Background: a small DC motor stands in a socket on a toy gearbox. This part keeps it there and stops it rattling. Datum: the motor's axis, at the top of two bosses on the gearbox; z runs towards the motor's tail (mm).

1. The bosses stand at x ±13, 4.2 wide, with pilots for 2 mm tapping screws.
2. The motor is 20 over its rounds and 15 over its flats, which face ±x. Its back is at z 23.0, with a round tail boss 10 across and 2 high that needs centring.
3. The socket's wall reaches z 8.5 and is 17.6 across the flats.
4. Two solder tags stick out 3 mm from one flat at z 20, from y 4.9 to 6.7 on either side.
5. The motor must stay pressed on its seat, although moulded lengths vary.
6. Make 10,000 a year.

A rigid clamp would be loose or overtight as lengths vary, so this part has to spring. Polypropylene bends repeatedly without cracking and moulds cheaply.

It is a hat: two legs 1.2 mm thick, an ear on each for its screw, and a crown 1.5 mm thick over the motor's back. The legs run down the flats, just outside the socket's wall. They are 9 mm wide at the crown, which lets one of them pass between the solder tags.

The crown sits 0.3 mm off the motor. Two pads 0.6 mm high, 14 mm apart, touch first and bow it by 0.3 mm. I estimate 11 N on the seat, to be measured.

A 10.1 mm hole centres the tail boss with 0.1 mm of play. That hole is wider than the legs, so the crown spreads to a 20 mm round to keep material about it.

The legs splay by 0.35 mm towards the ears, which frees the core.

The model, in build123d:

```python
"""Strap. A hat about the motor's axis: its ears are screwed on the case's lugs, and its crown springs against the end cap.
Here z = 0 is the gearbox's face, from which the lugs rise 7.5 mm: the brief's datum lies at z = -7.5, and the motor's tail points toward -z."""

from math import atan2, degrees
from build123d import *

ON = (Align.CENTER, Align.CENTER, Align.MIN)
UNDER = (Align.CENTER, Align.CENTER, Align.MAX)
EDGE_R = 0.5  # on moulded edges that show
SCREW_HOLE = 2.2
MOTOR_SEAT = 5.5
TAIL_FIT = 0.1
LUG_PITCH = 26
LUG_H = 7.5
STRAP_T, STRAP_W, STRAP_IN, STRAP_SPLAY, EAR_T, EAR_D, STRAP_END_T = 1.2, 9, 8.75, 0.35, 2.4, 5.6, 1.5
CROWN_GAP, CROWN_PAD_D, CROWN_PAD_PITCH, CROWN_BOW = 0.3, 2.4, 14, 0.3  # two pads bow the strap's crown, which presses the motor on its seat with about 11 N
MOTOR_D = 20
CAN_L = 20
CAP_L = 5
TAIL_D = 10


def downward(z):
    """A sketch plane at height z that extrudes toward -z."""
    return Plane((0, 0, z), x_dir=(1, 0, 0), z_dir=(0, 0, -1))


def flatted(d, flats):
    """A round with two flats that face along x."""
    with BuildSketch(mode=Mode.PRIVATE) as section:
        Circle(d / 2)
        Rectangle(flats, d + 1, mode=Mode.INTERSECT)
    return section.sketch


crown = -MOTOR_SEAT - CAN_L - CAP_L - CROWN_GAP
end, splay = crown - STRAP_END_T, STRAP_SPLAY
inside, outside = STRAP_IN + splay, STRAP_IN + splay + STRAP_T
with BuildPart() as strap:
    with BuildSketch(downward(-LUG_H)):
        Rectangle(2 * outside, STRAP_W + 2 * splay)
    extrude(amount=-end - LUG_H, taper=degrees(atan2(splay, -end - LUG_H)))
    with BuildSketch(Plane.XZ):
        Polygon((-inside, -LUG_H), (-STRAP_IN, crown), (STRAP_IN, crown), (inside, -LUG_H), align=None)
    extrude(amount=STRAP_W, both=True, mode=Mode.SUBTRACT)
    with BuildSketch(Plane.XY.offset(end)):
        add(flatted(MOTOR_D, 2 * STRAP_IN))
    extrude(amount=STRAP_END_T)
    with BuildSketch(downward(-LUG_H)):
        SlotOverall(LUG_PITCH + EAR_D, EAR_D)
        Rectangle(2 * inside + STRAP_T, MOTOR_D, mode=Mode.SUBTRACT)
        with GridLocations(LUG_PITCH, 1, 2, 1):
            Circle(SCREW_HOLE / 2, mode=Mode.SUBTRACT)
    extrude(amount=EAR_T)
    fillet(strap.faces().sort_by(Axis.Z)[0].edges(), EDGE_R)
    with Locations((0, 0, crown)):
        Cylinder((TAIL_D + TAIL_FIT) / 2, STRAP_END_T, align=UNDER, mode=Mode.SUBTRACT)
        Cone((TAIL_D + TAIL_FIT) / 2, (TAIL_D + TAIL_FIT) / 2 + 0.3, 0.3, align=UNDER, mode=Mode.SUBTRACT)
        with GridLocations(1, CROWN_PAD_PITCH, 1, 2):
            Cone(CROWN_PAD_D / 2, CROWN_PAD_D / 2 - 0.3, CROWN_GAP + CROWN_BOW, align=ON)

result = strap.part
```
